Inside each welded steel foot of a router's gantry, two upright webs tie the bearing plate to the top plate, on either side of a drive unit whose flank is 15 mm from the web's middle plane. From the foot's inner wall (x) and the bearing plate's top (z), the bearing plate reaches x = 90, the top plate lies at z = 65 and a sheet cover at x = 140; M4 button screws with 7.6 mm heads are driven through the web's plane at x = 20 and 110, z = 48, and a switch's lead with a 10 mm plug crosses it near x = 72, z = 43. One web may have to carry the foot's whole 1.8 kN, and 480 are needed a year.

The web is a shear plate with three things to let through. I make it from 10 mm S235, 140 x 65 mm, so that it fills the height between the plates and reaches out as far as the cover. It stays 10 mm clear of the drive unit.

Two 14 mm holes lie on the lines of the M4 screws, wide enough for head and driver, so the bellows behind can be changed once the drive unit is out. A slot of 36 x 16 mm passes the switch's plug, and its length lets the lead run at a slant.

The slot sets the weakest section: 49 mm of height remain, or 490 mm². With all 1.8 kN on one web that is under 4 MPa. All openings come from the same laser cut as the outline, and no edge is machined.

The model, in build123d:

```python
"""Saddle web. The slot passes the switch's lead, and the holes a driver for the bellows' screws."""

import itertools
from typing import NamedTuple
from build123d import *

def both(offset, middle=0):
    return middle - offset, middle + offset


def grid(*axes):
    return list(itertools.product(*(a if isinstance(a, (list, tuple)) else [a] for a in axes)))


SIDE_BEAM = (150, 150, 6)
BED_IN, BED_BOTTOM = 800, 540
BED_OUT, BED_TOP, WAY_X = BED_IN + SIDE_BEAM[0], BED_BOTTOM + SIDE_BEAM[1], BED_IN + SIDE_BEAM[0] / 2


class Guide(NamedTuple):
    """A profile rail and its block, to the HGH catalogue."""
    width: float
    rail_height: float
    height: float
    block_width: float
    block_length: float
    block_holes: tuple
    screw: int
    sunk: float
    thread_depth: float
    oil_port: float  # over the rail's base


HGH25 = Guide(23, 22, 40, 48, 84, (35, 35), 6, 9, 8, 30)


class Pad(NamedTuple):
    """A welded bar with a milled seat and a datum shoulder; y from its line of screws."""
    edges: tuple
    seat: float
    shoulder: float
    top: float
    relief: float = 0  # width and depth of a step along the seat's free edge


RAIL_PAD = Pad(both(20), 10, -HGH25.width / 2, 15)
Y_SWITCH_AT = (882, 140)
SADDLE_WALL_T = 10
SOLE_Z = BED_TOP + RAIL_PAD.seat + HGH25.height
SOLE_T = 10
SOLE_TOP = SOLE_Z + SOLE_T
DECK_Z = 815
Y_BELLOWS_SCREWS = grid(both(45), 798)


def block(xs, ys, zs, mode=Mode.ADD):
    with Locations((sum(xs) / 2, sum(ys) / 2, sum(zs) / 2)):
        Box(abs(xs[1] - xs[0]), abs(ys[1] - ys[0]), abs(zs[1] - zs[0]), mode=mode)


WEB_SLOT_Z = DECK_Z - 22

start = BED_IN + SADDLE_WALL_T
with BuildPart() as web:
    block((0, BED_OUT - start), both(SADDLE_WALL_T / 2), (0, DECK_Z - SOLE_TOP))
    with BuildSketch(Plane.XZ):
        with Locations((Y_SWITCH_AT[0] - start, WEB_SLOT_Z - SOLE_TOP)):
            SlotOverall(36, 16)
        with Locations(*((WAY_X + x - start, z - SOLE_TOP) for x, z in Y_BELLOWS_SCREWS)):
            Circle(7)
    extrude(amount=SADDLE_WALL_T, both=True, mode=Mode.SUBTRACT)

result = web.part
```
